Connects the pump valve at an oven's front with the port in the back of its vacuum chamber.

Both ends sit in compression connectors for 9.53 mm tube, which open toward the oven's rear. Call the tube's stop in the valve connector A, and that in the chamber connector B.
- B lies 513.5 mm behind A, 233 mm higher and 52 mm to one side.
- Each connector covers the last 12 mm of tube, which must be straight.
- About 90 mm above A, a panel flange ends the free space 564 mm behind A.
- The chamber's wall reaches 250 °C; it grows and pushes B about 1.9 mm to the rear.
- Full vacuum inside; water and mild solvent vapour.
- The tube must go in from behind, in one piece.

Quantity: 600 a year.

Since both connectors open to the rear, the tube runs back past B, climbs, and returns forward into it. Two right-angle bends in one plane do this; the plane leans over to take up the 52 mm of side offset. The climb is √(233² + 52²) = 238.7 mm.

I use 304 tube, which stands the vapours. Its 0.9 mm wall leaves a 7.73 mm bore. The bends have a 24 mm centreline radius, 2.5 times the diameter. The riser stands 554.5 mm behind A, so its back is 4.8 mm further and clears the flange by about 5 mm.

The leg into B is 41 mm long. Less the bend, 17 mm is straight: 12 mm for the connector and 5 mm to spare. The riser bends as the chamber grows. With both its ends held rigid, 1.9 mm would give 6 × 193,000 × 4.77 × 1.9 / 238.7² = 184 MPa, too much at the chamber's end, where 304 at 250 °C yields at about 120 MPa. But the legs bend too: with 542 mm of tube free below and 29 mm above, the factor of 6 falls to 2.9 at most, and the stress to 184 × 2.9 / 6 = 89 MPa.

CAD program (OpenSCAD, mm):

```openscad
// Vacuum tube, drawn flat: x points to the oven's front, y up the leaning climb. A is at x = -21.5, y = 0.

$fn = 96;
eps = 0.01;

G14_SEAL_T = 1.5;  // sealing ring under the shoulder of a connector with a G1/4 thread
BASE_X = 40;
CHAMBER_DEPTH = 508;
RIM_X = 11;
WALL = 2.5;
END_X = RIM_X - CHAMBER_DEPTH;
END_OUT_X = END_X - WALL;
VALVE_END = -21;
VALVE_Y = 184;
VACUUM_AT = [VALVE_Y, 50];
VACUUM_SHOULDER = 27;
VACUUM_TUBE_D = 9.53;
VACUUM_WALL = 0.9;
VACUUM_PORT = [132, 283];
FITTING_L = 24;
SOCKET = 12;
BOSS_L = 22;
SEAT = FITTING_L - SOCKET;  // from a fitting's shoulder or middle to the end of its tube
TUBE_R = 24;
RISER_X = -576;

function valve_x(height) = BASE_X - VACUUM_SHOULDER + height;

// The shoulders of the line's two connectors, on their sealing rings: at the valve and at the chamber.
connector_x = [for (face = [valve_x(VALVE_END), END_OUT_X - BOSS_L]) face - G14_SEAL_T];

rise = norm(VACUUM_AT - VACUUM_PORT);
start_x = connector_x[0] - SEAT;
end_x = connector_x[1] - SEAT;
bend_x = RISER_X + TUBE_R;

module leg(r, from_x, to_x) {
    translate([from_x, 0, 0])
        rotate([0, 90, 0])
            cylinder(r = r, h = to_x - from_x);
}

module bend(r) {
    rotate_extrude(angle = 90)
        translate([TUBE_R, 0])
            circle(r);
}

// A round bar along the tube's path, longer by extra at both ends
module riser_path(r, extra = 0) {
    leg(r, bend_x - eps, start_x + extra);

    translate([bend_x, TUBE_R, 0])
        rotate([0, 0, 180])
            bend(r);

    translate([RISER_X, TUBE_R - eps, 0])
        rotate([-90, 0, 0])
            cylinder(r = r, h = rise - 2 * TUBE_R + 2 * eps);

    translate([bend_x, rise - TUBE_R, 0])
        rotate([0, 0, 90])
            bend(r);

    translate([0, rise, 0])
        leg(r, bend_x - eps, end_x + extra);
}

difference() {
    riser_path(VACUUM_TUBE_D / 2);
    riser_path(VACUUM_TUBE_D / 2 - VACUUM_WALL, extra = 1);
}
```
